The robot's back cover must slide off straight to the rear, but the torso's lowest part stands inside the mouth of the base's dome. Design the piece that stays behind there.

Use a frame that leans with the torso: x forward, z up, y to the left.

- The front cover ends at x = -31.6. The back cover starts at z = 4. Leave 0.8 mm to each.
- Continue the back cover's skin: 204 mm half width at x = -32, narrowing 2.5 degrees a side to a rear wall at x = -158, with 36 mm corners.
- The dome's mouth follows that skin closely, so nothing may stand outside it. Its rim lies at about z = 0 behind, and falls along the flanks to about z = -127 beside the front cover.
- The frame offers an M4 thread on each flank at x = -42, z = -40, its face 3 mm under the skin.
- Two blocks bonded inside the rear wall at y = ±110 take the back cover's lower screws. A blow on the stop button brings 60 N forward through them.

Painted white, wiped daily; 150 a year.

Splitting the skin at z = 4 lets the back cover leave without lifting out of the dome. This piece is the U-shaped band below that seam: flanks and rear wall, open at top, bottom and front.

At 150 a year a bent sheet suits it. I use 3 mm aluminium, 5052-H32, which puts the inside of the flanks right on the frame's threaded faces. The walls are flat, and the 36 mm corners are two easy bends. The band runs from z = -140 to 3.2, so behind it reaches about 140 mm down into the mouth. Beside the front cover, where the rim lies lowest, it still ends about 13 mm below the rim. Ending at z = -120, it would leave a hole about 7 mm high into the robot on each side.

Two 4.5 mm holes, drilled in a jig, are its only fixings. Taken as a simple beam between the flanks, the rear wall sees 30 x 90 = 2,700 N mm. The blocks load its upper edge, so I count only the upper half, 107 mm³. That is 25 MPa, and this aluminium yields at about 190 MPa.

Stiffness decides the material. With 161 mm⁴ and 70,000 MPa the same beam gives way by about 3 mm at the blocks, and by 0.4 mm with its corners clamped. In 3 mm ABS the wall wouldn't break either, but it would be far too soft: at 2,200 MPa the blocks would move about 96 mm, and 14 mm even with the corners clamped.

The aluminium band weighs about 0.7 kg, some 0.4 kg more than one in ABS. It is primed and painted, except where the two blocks are bonded: there the metal stays bare and is roughened for the glue.

CAD program (CadQuery, mm):

```python
"""Torso foot, bent from 3 mm aluminium sheet 5052-H32. Stays in the dome's mouth when the back is drawn off."""

import math
import cadquery as cq

SIDES = (-1, 1)  # right, left
CLEAR = {3: 3.4, 4: 4.5, 5: 5.5, 6: 6.6}  # clearance holes
SEAM = 0.8
WALL = 3
TORSO_HALF, TORSO_DRAFT = 204, 2.5
PARTING = -32
BACK_FOOT = -140  # 13 below the dome's rim beside the front cover
BACK_Z = 4
BACK_EDGE = 36
BACK_LINE = [(-156, -172), (-160, 190)]  # x, z
LUG_Z = (-40, 110, 300, 520)
LUG_SCREWS = (-22, -42)

SLOPE = math.tan(math.radians(TORSO_DRAFT))


def torso_body(depth=0):
    """The back as a solid that runs on past its rims, that far under the skin."""
    (x0, z0), (x1, z1) = BACK_LINE
    inset = depth / math.cos(math.atan2(x0 - x1, z1 - z0))
    side = (
        cq.Workplane("XZ")
        .polyline([(x0 + inset, z0), (x1 + inset, z1), (0, z1), (0, z0)])
        .close()
        .extrude(300, both=True)
    )
    # the flanks narrow from the parting back
    near, far = (TORSO_HALF - depth + k * SLOPE for k in (40, -400))
    flanks = (
        cq.Workplane("XY", origin=(0, 0, -300))
        .polyline([(PARTING + 40, -near), (PARTING + 40, near), (PARTING - 400, far), (PARTING - 400, -far)])
        .close()
        .extrude(600)
    )
    return side.intersect(flanks).faces("<X").edges("not |Y").fillet(BACK_EDGE - depth)


def flank(side, x, z):
    """The plane on a flank of the torso's back, at x and z."""
    return cq.Plane(
        origin=(x, side * (TORSO_HALF + SLOPE * (x - PARTING)), z),
        xDir=(1, side * SLOPE, 0),
        normal=(-SLOPE, side, 0),
    )


extent = cq.Workplane("XY", origin=(PARTING - SEAM / 2 - 200, 0, BACK_FOOT)).box(
    200, 600, BACK_Z - SEAM - BACK_FOOT, centered=(False, True, False)
)
foot = torso_body().intersect(extent).cut(torso_body(WALL))

for s in SIDES:
    bore = cq.Workplane(flank(s, LUG_SCREWS[1], LUG_Z[0])).circle(CLEAR[4] / 2).extrude(6, both=True)
    foot = foot.cut(bore)

result = foot
```
